A servo motor in the fixed base of a robot arm turns the arm through one pair of spur gears, followed by a strain wave reducer. The small gear on the motor's shaft is needed.

- Ratio 60 to 36. The large gear has 60 teeth, module 1, 20 degree pressure angle, 10 mm wide, at 48 mm centre distance.
- Datum: the motor's mounting face. The large gear's teeth lie 13 to 23 mm above it. The motor's pilot stands 2.5 mm high.
- Shaft: 14 mm, 25 mm long, with a 5 mm wide key whose top is 9 mm from the axis.
- Motor peak 3.8 N m in both directions, up to 5,300 rpm, in grease.
- Backlash of the pair 0.05 mm, half of it from each gear. It must not grow with wear, as it shows at the arm's tip.
- It must not creep along the shaft.
- Quantity: 1,500 a year.

Strength is not the problem here. The tooth force is 3.8 / 0.018 = 211 N, and bending about 211 / (10 × 1 × 0.38) = 56 MPa. Wear is, because it would open the backlash. So the gear is 42CrMo4, hobbed, hardened and then ground, with each tooth 0.025 mm thinner than nominal.

The teeth are 11 mm long, 0.5 mm more than the large gear at each end, so a small error in height costs no contact. Below them is an 8 mm hub of 26 mm diameter. This is less than the 33.5 mm root circle, so the hob runs out freely over it.

The hub takes an M4 set screw opposite the keyway. It presses on the plain shaft and holds the gear in height, while the key carries the torque. The keyway is cut 9.3 mm from the axis, 0.3 mm clear of the key, and leaves 3.7 mm of hub outside it.

The model, in build123d:

```python
"""S pinion. z = 0 is the hub's free end, 4.5 mm above the motor's mounting face, and z points away from the motor."""

import math
from collections import namedtuple
from build123d import *

STOCK = 1.5
LEAD_IN = 0.5
X = Vector(1, 0, 0)
Z = Vector(0, 0, 1)


def polar(radius, degrees):
    return radius * math.cos(math.radians(degrees)), radius * math.sin(math.radians(degrees))


def tangents(chain):
    """The angle of the outward normal of the tangent from each circle to the next."""
    return [math.atan2(v - y, u - x) - math.acos((r - s) / math.hypot(u - x, v - y)) for (x, y, r), (u, v, s) in zip(chain, chain[1:] + chain[:1])]


def outline(plane, chain, inset=0.0, least=2):
    """The closed wire of a chain, moved inward by inset; a corner that would vanish keeps the least radius."""
    ways, arcs = tangents(chain), []
    for (x, y, r), come, go in zip(chain, ways[-1:] + ways, ways):
        turn = (go - come) % math.tau if r > 0 else -((come - go) % math.tau)
        middle, radius = come + turn / 2, r - inset
        if r > 0 and radius < min(r, least):
            back, radius = (min(r, least) - radius) / math.cos(turn / 2), min(r, least)
            x, y = x - back * math.cos(middle), y - back * math.sin(middle)
        arcs.append([plane.from_local_coords((x + radius * math.cos(a), y + radius * math.sin(a))) for a in (come, middle, go)])
    return Wire([e for arc, after in zip(arcs, arcs[1:] + arcs[:1]) for e in (Edge.make_three_point_arc(*arc), Edge.make_line(arc[2], after[0]))])


def prism(planes, chain, *rows):
    """A straight-sided solid through rows of (place, inset)."""
    if len(rows) == 2 and rows[0][1] == rows[1][1]:
        return Solid.extrude(Face(outline(planes(rows[0][0]), chain, rows[0][1])), planes(rows[1][0]).origin - planes(rows[0][0]).origin)
    return Solid.make_loft([outline(planes(at), chain, inset) for at, inset in rows], ruled=True)


def slab(planes, chain, start, end, inset=0.0):
    return prism(planes, chain, (start, inset), (end, inset))


def spun(at, way, profile):
    """A solid of revolution from (radius, distance along way) points."""
    plane = Plane(at, z_dir=way)
    return Solid.revolve(Face(Wire.make_polygon([plane.from_local_coords((r, 0, z)) for r, z in profile])), 360, Axis(at, way))


def block(x0, x1, y0, y1, z0, z1):
    return Solid.make_box(x1 - x0, abs(y1 - y0), z1 - z0, Plane((x0, min(y0, y1), z0)))


def corners(x, y):
    return [(x, y), (-x, y), (-x, -y), (x, -y)]


def broken(profile):
    """A turned profile of (radius, z); a third number is the chamfer at that corner."""
    points = []
    for before, (r, z, *size), after in zip(profile[-1:] + profile, profile, profile[1:] + profile[:1]):
        points += [tuple(Vector(r, z) + (Vector(*q[:2]) - Vector(r, z)).normalized() * size[0])[:2] for q in (before, after)] if size else [(r, z)]
    return points


Holes = namedtuple("Holes", "name plane points steps thread fit flat", defaults=[0, False, False])
Facing = namedtuple("Facing", "name plane chain height", defaults=[2 * STOCK])
Pocket = namedtuple("Pocket", "name plane chain height land", defaults=[2 * STOCK, 0])
Spigot = namedtuple("Spigot", "name plane d height tip", defaults=[0])  # tip is the height of an end that gets a lead-in
Keyseat = namedtuple("Keyseat", "name plane chain height")
Groove = namedtuple("Groove", "name plane d width depth")


def machine(*features):
    """Cuts faces and holes into the part that is being built."""
    for feature in features:
        if isinstance(feature, (Facing, Pocket, Keyseat)):
            add(slab(feature.plane.offset, feature.chain, 0, feature.height), mode=Mode.SUBTRACT, clean=False)
            continue
        if isinstance(feature, Spigot):
            r = feature.d / 2
            end = [(r - LEAD_IN - feature.height + feature.tip, feature.height), (r, feature.tip - LEAD_IN)] if feature.tip else [(r, feature.height)]
            add(spun(feature.plane.origin, feature.plane.z_dir, [(r, 0), (r + 20, 0), (r + 20, feature.height), *end]), mode=Mode.SUBTRACT, clean=False)
            continue
        if isinstance(feature, Groove):
            add(spun(feature.plane.origin, feature.plane.z_dir, [(feature.d / 2 + r, z) for r, z in corners(feature.width / 2, feature.depth)]), mode=Mode.SUBTRACT, clean=False)
            continue
        tops = [-0.01] + [depth for _, depth in feature.steps]
        wall = [(d / 2, -z) for (d, depth), top in zip(feature.steps, tops) for z in (top, depth)]
        if feature.fit:
            wall[:1] = [(wall[0][0] + LEAD_IN + 0.01, 0.01), (wall[0][0], -LEAD_IN)]
        profile = [(0, 0.01), *wall, (0, wall[-1][1])]
        add([spun(feature.plane.from_local_coords(p), feature.plane.z_dir, profile) for p in feature.points], mode=Mode.SUBTRACT, clean=False)


Motor = namedtuple("Motor", "watts square corner pcd screw count flange pilot shaft reach stack rotor brake grams")
Brake = namedtuple("Brake", "torque d length amps")
S_MOTOR = Motor(400, 60, 79, 70, 5, 4, 6, 50, 14, 25, 35, 35, Brake(1.3, 56, 15, 0.6), 1400)
KEY = 5
GEAR_MODULE = 1
PINION_TEETH = 36
GEAR_TEETH = 60
GEAR_WIDTH = 10
BACKLASH = 0.025
PINION_HUB = 8


def turned(profile, *cuts):
    with BuildPart() as piece:
        with BuildSketch(Plane.XZ):
            with BuildLine():
                Polyline(*broken(profile), close=True)
            make_face()
        revolve(axis=Axis.Z)
        machine(*cuts)
    return piece.part


def involute(teeth, cone=1.0):
    """A gear's outline, with a tooth on +x; cone is the ratio of virtual to real teeth of a bevel gear."""
    pressure, pitch = math.radians(20), GEAR_MODULE * teeth / 2
    root, tip, base = pitch - 1.25 * GEAR_MODULE / cone, pitch + GEAR_MODULE / cone, pitch * cone * math.cos(pressure)

    def half(r):
        angle = math.acos(min(base / (r * cone), 1))
        return math.degrees((math.pi * GEAR_MODULE / 2 - BACKLASH * cone ** 2) / 2 / pitch + cone * (math.tan(pressure) - pressure - math.tan(angle) + angle))

    edges = []
    for k in range(teeth):
        rise, fall = ([polar(r, 360 * k / teeth + s * half(r)) for r in (root, pitch, tip)] for s in (-1, 1))
        edges += [Edge.make_three_point_arc(*rise), Edge.make_line(rise[2], fall[2]), Edge.make_three_point_arc(*fall[::-1]), Edge.make_line(fall[0], polar(root, 360 * (k + 1) / teeth - half(root)))]
    return Face(Wire(edges))


PINION_TIP, GEAR_TIP = (GEAR_MODULE * (teeth + 2) / 2 for teeth in (PINION_TEETH, GEAR_TEETH))
PINION_LENGTH, KEYWAY = PINION_HUB + GEAR_WIDTH + 1, S_MOTOR.shaft / 2 + 2.3
PINION = [(S_MOTOR.shaft / 2, 0, LEAD_IN), (13, 0, LEAD_IN), (13, PINION_HUB), (PINION_TIP, PINION_HUB), (PINION_TIP, PINION_LENGTH), (S_MOTOR.shaft / 2, PINION_LENGTH, LEAD_IN)]
PINION_HOLES = [Holes("set screw", Plane((-13, 0, PINION_HUB / 2), Z, -X), [(0, 0)], [(4, 7)], 4)]


def keyway(start, end):
    return block(0, KEYWAY, -KEY / 2, KEY / 2, start, end)


with BuildPart() as pinion:
    add(turned(PINION, *PINION_HOLES))
    extrude(involute(PINION_TEETH), amount=30, both=True, mode=Mode.INTERSECT)
    add(keyway(-1, PINION_LENGTH + 1), mode=Mode.SUBTRACT)

result = pinion.part
```
